- Closes one end of a worm drive that aims a water cannon, and holds the worm's bearing in place.
- Datum: middle of the worm, measured along its axis.
- Housing: end face at 50, 46 mm wide; bore 27.99; four M4 threads on a circle of 36, 10 deep.
- Bearing 15 × 28 × 7: its outer face is at 44. A 0.5 mm shim lies on it, chosen at assembly.
- Worm: a 15 mm shaft passes through and turns.
- Shaft seal: 15 × 26 × 7, fitted from outside.
- A handwheel's boss starts at 70.
- Thrust: up to 2.2 kN outward on the bearing's outer ring.
- Hose spray outside, grease inside.
- 400 a year.

The thrust goes through the shim into the cap and on to four M4 screws, 2.2/4 = 0.55 kN each, so 6061 is strong enough and quick to turn. Black anodising protects it from water.

A 27.95 mm spigot reaches in to 44.5, where it meets the shim. It has 0.04 mm of play in the bore, so it also centres the seal on the shaft. Its 22 mm bore leaves a ring that presses on the outer race only and clears the shaft by 3.5.

The flange is 45 across, just inside the housing's 46, and 10 thick. That depth takes a 26 mm pocket, 7.5 deep, for the 7 mm seal. The face ends at 60, so 4 mm screw heads stay clear of the handwheel.

The 4.5 mm screw holes leave 2.25 mm of wall to the outside and 2.75 to the seal.

CAD program (OpenSCAD, mm):

```openscad
// Worm cap.

$fn = 96;

WORM_SHIM = 0.5;
BOX_HALF = 50;
WORM_BEARING = 37;
CAP_SCREW_R = 18;

bottom = WORM_BEARING + 7 + WORM_SHIM;
top = BOX_HALF + 10;
eps = 0.01;

// The half section, as (diameter / 2, z).
module section() {
    polygon([
        [22 / 2, bottom],
        [27.95 / 2 - 0.5, bottom],
        [27.95 / 2, bottom + 0.5],
        [27.95 / 2, BOX_HALF],
        [45 / 2 - 0.3, BOX_HALF],
        [45 / 2, BOX_HALF + 0.3],
        [45 / 2, top - 0.5],
        [45 / 2 - 0.5, top],
        [26 / 2 + 0.5, top],
        [26 / 2, top - 0.5],
        [26 / 2, BOX_HALF + 2.5],
        [22 / 2, BOX_HALF + 2.5]
    ]);
}

module cap() {
    difference() {
        rotate_extrude() section();
        for (a = [0 : 90 : 270])
            rotate([0, 0, a])
                translate([CAP_SCREW_R, 0, BOX_HALF - eps])
                    cylinder(r = 2.25, h = top - BOX_HALF + 2 * eps);
    }
}

cap();
```
